Pairs of these parts hang two wheel arms under a tracked vehicle's side beam; 1,200 are needed a year. The datum is where the beam's axis crosses that of a hull arm. The steel beam is 60 mm wide and 80 mm high, with one part against each side. The hull arm, 80 mm wide and 60 mm high, meets the beam here.

The wheel arms turn on 25 mm pins, 28 mm fore and aft and 107 mm down. Each wheel axle rests 102 mm out and 125 mm down. It may rise 30 mm, and then its 32 mm spacer must meet a solid stop. In the worst case one axle brings 4.7 kN to a pair. The track's guide horns pass 193 mm down, directly below the parts. Stones and mud are constant.

One plate shape has to hold two pivots, end two wheels' travel and weld to the beam. I laser-cut it from 5 mm S355, symmetrical, so that the same piece serves on either side.

A notch 92 mm wide fits over the hull arm with 6 mm to spare all round, and the plate overlaps the beam's side by 26 mm for welding. A closer notch, with 1 mm to spare, leaves no room for the bead that joins the arm to the beam, which is about 4 mm wide, and the plate couldn't lie against the beam. The lower edge is 130 mm down, well above the horns. The two 25 mm holes are reamed in line with the opposite plate after welding, because weld shrinkage would otherwise tilt the pins. The laser cuts them at 24 mm, as the model has them, because holes cut at 25 mm leave the reamer nothing to cut.

A wing on each side ends at 116 mm, with its lower edge 79 mm down, where the raised spacer's top arrives. Half of 4.7 kN acts 25 mm beyond the wing's 63 mm deep root, which gives 18 MPa. All corners have 5 mm radii.

The model, in OpenSCAD:

```openscad
// Hanger plate. Sits astride the outrigger and carries two swing arms; its wings end their upward travel. The origin is on the floor.

$fn = 96;

LIGHT_PLATE = 5;
BELT = 20;
TREAD = 15;
WHEEL_D = 180;
WHEEL_Z = BELT + TREAD + WHEEL_D / 2;
SPACER_D = 32;
BEAM_Z = 250;
BEAM_W = 60;
BEAM_H = 80;
PIN_D = 25;
SWING_L = 76;
SWING_SLOPE = 14;
WHEEL_TRAVEL = 30;
SWING_PIVOT = 28;
BEAD_GAP = 6;  // round the outrigger, for the bead that joins it to the beam
REAM_STOCK = 1;  // what the laser leaves in the holes, which are reamed to PIN_D after welding
PIVOT_Z = WHEEL_Z + SWING_L * sin(SWING_SLOPE);

// Rounds every corner, inner and outer.
module rounded(r) {
    offset(r = r) offset(delta = -r)
        offset(r = -r) offset(delta = r)
            children();
}

function symmetric(half) = concat(
    half,
    [for (i = [len(half) - 1 : -1 : 0]) [-half[i][0], half[i][1]]]
);

HANGER_FOOT = PIVOT_Z - 23;

cheek = BEAM_H / 2 + BEAD_GAP;
saddle = BEAM_Z - BEAM_W / 2 - BEAD_GAP;
wing = WHEEL_Z + WHEEL_TRAVEL + SPACER_D / 2;
half = [
    [cheek, saddle],
    [cheek, BEAM_Z - 14],
    [cheek + 30, BEAM_Z - 14],
    [116, wing + 16],
    [116, wing],
    [78, wing],
    [46, HANGER_FOOT]
];

module plate() {
    rotate([90, 0, 0])
        linear_extrude(height = LIGHT_PLATE, center = true)
            difference() {
                rounded(5) polygon(symmetric(half));
                for (s = [-1, 1])
                    translate([s * SWING_PIVOT, PIVOT_Z])
                        circle(d = PIN_D - REAM_STOCK);
            }
}

plate();
```
